Five cords of a hand prosthesis are set by five M3 x 25 cap screws, each drawing a square slider, 5 x 5 x 26 mm, that must not turn. Your part carries screws and sliders inside the forearm cuff.

Datum: the shoulder in the cuff that stops your part from above, and the axis of the cuff's curved back. The way in, from below, is an arc 7.7 mm thick at mean radius 50.8 mm, reaching 17.7° to each side. Above the shoulder it narrows to 5.6 mm and 16.4°. A plug closes it 31.2 mm below the shoulder, and the screw heads, 5.5 mm across and 3 mm high, must fit above that plug. Screws stand at radius 50.8 mm, 6.5° apart. The sliders' lower ends lie 15 mm below the shoulder and move 6 mm down and 4.5 mm up.

The cords pull upward, 94 N at worst on a single one. Sweat gets in. We build 40 a year.

The cords pull the block against the shoulder, so it needs no fastening. It is an arc 7.4 mm thick and 28 mm tall, which leaves 3.2 mm below it for the 3 mm screw heads.

One open pocket, 5.6 mm across, takes all five sliders. A 5 mm square is 7.1 mm over its corners and can't turn in it. Separate pockets don't fit: at 6.5° the sliders stand 5.8 mm apart, which leaves under 0.8 mm between them.

The heads bear on a 4 mm floor with 3.4 mm holes. Each has about 14.7 mm² of contact, so 94 N gives 6.4 MPa, which is low for PETG. The block is printed solid, standing on that floor with the pocket upright and open, so nothing inside needs support. The top edges at its two ends are chamfered 0.3 mm to lead it into the cuff.

CAD program (FreeCAD, mm):

```python
"""Tensioner block. Slides up into the cuff until it meets the shoulder, where the cords' pull keeps it.
Here z = 0 is the block's underside, 28 mm below the shoulder, and the axis of the cuff's back stands at x = 0, y = 12.7."""

import math
import FreeCAD as App
import Part
from FreeCAD import Vector

PLAY = 0.3
LEAD_IN = 0.3
SCREW_HOLE = 3.4
BACK_R, SIDE_R, BACK_ARC = 44.3, 30.3, 25
TENSION_R, TENSION_STEP = 50.8, 6.5
BLOCK_H = 28
BLOCK_FLOOR = 4
BLOCK_T = 7.4
BLOCK_ARC = 17.5
SLIDER = 5
SLIDER_WAY = (TENSION_R, SLIDER + 2 * PLAY, 16.4)


def cos(angle):
    return math.cos(math.radians(angle))


BACK_CENTRE = (BACK_R - SIDE_R) * cos(BACK_ARC)
BACK = Vector(0, BACK_CENTRE, 0)


def back_point(radius, angle):
    """The point at a radius from the axis of the cuff's back, turned by angle from the middle of the back."""
    return BACK + App.Rotation(Vector(0, 0, 1), angle).multVec(Vector(0, -radius, 0))


def rib_way(radius, thickness, arc):
    """A section of the way inside the cuff, concentric with the cuff's back."""
    inner, outer = radius - thickness / 2, radius + thickness / 2
    a, b, c = [back_point(outer, angle) for angle in (-arc, 0, arc)]
    d, e, f = [back_point(inner, angle) for angle in (arc, 0, -arc)]
    return Part.Face(Part.Wire([
        Part.Arc(a, b, c).toShape(),
        Part.LineSegment(c, d).toShape(),
        Part.Arc(d, e, f).toShape(),
        Part.LineSegment(f, a).toShape(),
    ]))


def tensioner(k):
    """The place of tensioner k, counted from the little finger's."""
    return back_point(TENSION_R, (k - 2) * TENSION_STEP)


block = rib_way(TENSION_R, BLOCK_T, BLOCK_ARC).extrude(Vector(0, 0, BLOCK_H))
top_ends = [e for e in block.Edges if isinstance(e.Curve, Part.Line) and e.CenterOfMass.z > BLOCK_H - 0.01]
block = block.makeChamfer(LEAD_IN, top_ends)

way = rib_way(*SLIDER_WAY)
way.translate(Vector(0, 0, BLOCK_FLOOR))
block = block.cut(way.extrude(Vector(0, 0, BLOCK_H)))

for k in range(5):
    block = block.cut(Part.makeCylinder(SCREW_HOLE / 2, BLOCK_FLOOR, tensioner(k)))

result = block
Part.show(result)
```
